Design the blade for the clockwise rotors (seen from above) of a 174 g quadcopter. Two blades make a rotor, and each swings freely on its own pivot so that it can fold.

The pivots are 11 mm apart, 5.5 mm each side of the rotor's axis. Measured from the bell's top face, a screw's shoulder of 3.4 mm rises 6.3 mm, under a head 4.6 across and 0.9 high. When folded there is 7.7 mm of height above that face. Neighbouring rotors stand 144 mm apart, so keep the tip circle under 140 mm.

Two blades must lift 0.45 N at about 6,450 rpm, for no more than 0.005 N m. Full speed is 8,600 rpm and 0.8 N. Beginners will hit furniture. We need 400,000 a year.

Furniture decides the material: PA6 bends and recovers where a brittle plastic would snap. It is moulded, with the twist in the tool.

The tip lies 59 mm from the pivot, which makes a 129 mm rotor. The widest chord is about 14.5 mm, near 21 mm out, or 13.5 mm seen from above. The pitch falls from 22° at 18 mm to about 14° at 51 mm, because the outer part moves faster. Thickness falls from 1.7 mm at the root to 0.7 mm at the tip, which keeps the pull down. That pull is about 17 N at 8,600 rpm, or some 2.5 MPa over the 7 mm² neck.

The boss is 7.3 mm across, so two fit on pivots 11 mm apart. Its 3.6 mm bore is 6.05 mm high, which leaves 0.25 mm of end play under the screw's head. A rim rises round the head to 7.3 mm, within the 7.7 mm allowed. Lift and torque are to be tested.

The model, in FreeCAD:

```python
"""CW blade."""

import math

import FreeCAD as App
import Part
from FreeCAD import Vector

DRAFT = 1.0
ROOT_D, ROOT_H, ROOT_BORE, BLADE_MID = 7.3, 6.05, 3.6, 3.6
ROOT_RIM, ROOT_WELL = (6.9, 7.3), 4.9  # diameter and top of the rim round the screw's head, and the well inside it
BLADE = [  # distance from the pivot, leading edge y and z, trailing edge y and z, thickness
    (2.4, 2.1, 3.6, -2.1, 3.6, 1.7),
    (4.2, 2.3, 3.7, -2.3, 3.5, 1.7),
    (7, 3, 4.7, -3.2, 2.8, 1.5),
    (11, 4.5, 6, -5.4, 1.6, 1.3),
    (18, 5.8, 6.4, -7.6, 1, 1.2),
    (28, 5.7, 5.9, -7.8, 1.1, 1.1),
    (40, 4.7, 5.2, -6.5, 1.8, 1),
    (51, 3.3, 4.6, -4.6, 2.7, 0.9),
    (56.5, 2, 4.2, -3.5, 3.3, 0.8),
    (59, -0.4, 3.9, -2.7, 3.6, 0.7),
]
BLADE_LAND, CAMBER = 0.5, 0.035
CHORD_STEPS, FULLNESS = [0.0, 0.2, 0.45, 0.75, 1.0], [0, 0.85, 1, 0.65, 0]  # how thick the section is along its chord


def peg(a, b, root, tip, d, draft=DRAFT):
    """A boss, or the core pin of a hole, that has its size at the tip."""
    high = abs(tip - root)
    way = Vector(0, 0, 1 if tip > root else -1)
    return Part.makeCone(d / 2 + high * math.tan(math.radians(draft)), d / 2, high, Vector(a, b, root), way)


def bore(a, b, start, end, d):
    return Part.makeCylinder(d / 2, end - start, Vector(a, b, start))


def lead_in(a, b, mouth, way, d, size=0.3):
    """The chamfer at the mouth of a hole that runs that way."""
    return peg(a, b, mouth - way * 0.01, mouth + way * (size + 0.1), d - 0.2, 45)


def eased(rows, count):
    """Rows at even steps on curves that pass through the given ones without overshoot."""
    rates = [[(v - u) / (b[0] - a[0]) for u, v in zip(a, b)] for a, b in zip(rows, rows[1:])]
    slopes = [rates[0], *([2 * p * q / (p + q) if p * q > 0 else 0 for p, q in zip(a, b)] for a, b in zip(rates, rates[1:])), rates[-1]]
    out = []
    for i in range(count):
        x = rows[0][0] + (rows[-1][0] - rows[0][0]) * i / (count - 1)
        k = min(sum(r[0] <= x for r in rows) - 1, len(rows) - 2)
        h = rows[k + 1][0] - rows[k][0]
        t = (x - rows[k][0]) / h
        out.append([(1 + 2 * t) * (1 - t) ** 2 * a + t * (1 - t) ** 2 * h * p + t * t * (3 - 2 * t) * b + t * t * (t - 1) * h * q for a, b, p, q in zip(rows[k], rows[k + 1], slopes[k], slopes[k + 1])])
    return out


LEAN = math.tan(math.radians(DRAFT))


def blade_sections():
    """Each section's place, and five points of its mean line with the thickness there."""
    for x, y0, z0, y1, z1, thick in eased(BLADE, 25):
        chord, land = y0 - y1, BLADE_LAND + max(thick - 1.2, 0)
        yield x, [(y0 - chord * s, z0 + (z1 - z0) * s + CAMBER * max(chord - 4.6, 0) * 4 * s * (1 - s), land + (thick - land) * full) for s, full in zip(CHORD_STEPS, FULLNESS)]


def spline(points):
    curve = Part.BSplineCurve()
    curve.interpolate(Points=points, Parameters=CHORD_STEPS)
    return curve.toShape()


def make_ccw_blade():
    sections = []
    for x, line in blade_sections():
        upper, lower = ([Vector(x, y, z + side * t / 2) for y, z, t in line] for side in (1, -1))
        sections.append(Part.Wire([
            spline(upper),
            Part.LineSegment(upper[-1], lower[-1]).toShape(),
            spline(lower),
            Part.LineSegment(lower[0], upper[0]).toShape(),
        ]))
    low, high = [peg(0, 0, BLADE_MID, end, ROOT_D - 2 * abs(end - BLADE_MID) * LEAN) for end in (0, ROOT_H)]
    rim = peg(0, 0, ROOT_H, ROOT_RIM[1], ROOT_RIM[0])
    root = low.fuse(high).fuse(rim)
    blade = root.fuse(Part.makeLoft(sections, True, False, False, 8)).removeSplitter()
    for tool in (
        bore(0, 0, 0, ROOT_H, ROOT_BORE),
        peg(0, 0, ROOT_RIM[1], ROOT_H, ROOT_WELL),
        lead_in(0, 0, ROOT_H, -1, ROOT_BORE, 0.15),
    ):
        blade = blade.cut(tool)
    return blade


part = make_ccw_blade()

result = part.mirror(Vector(0, 0, 0), Vector(0, 1, 0))
Part.show(result)
```
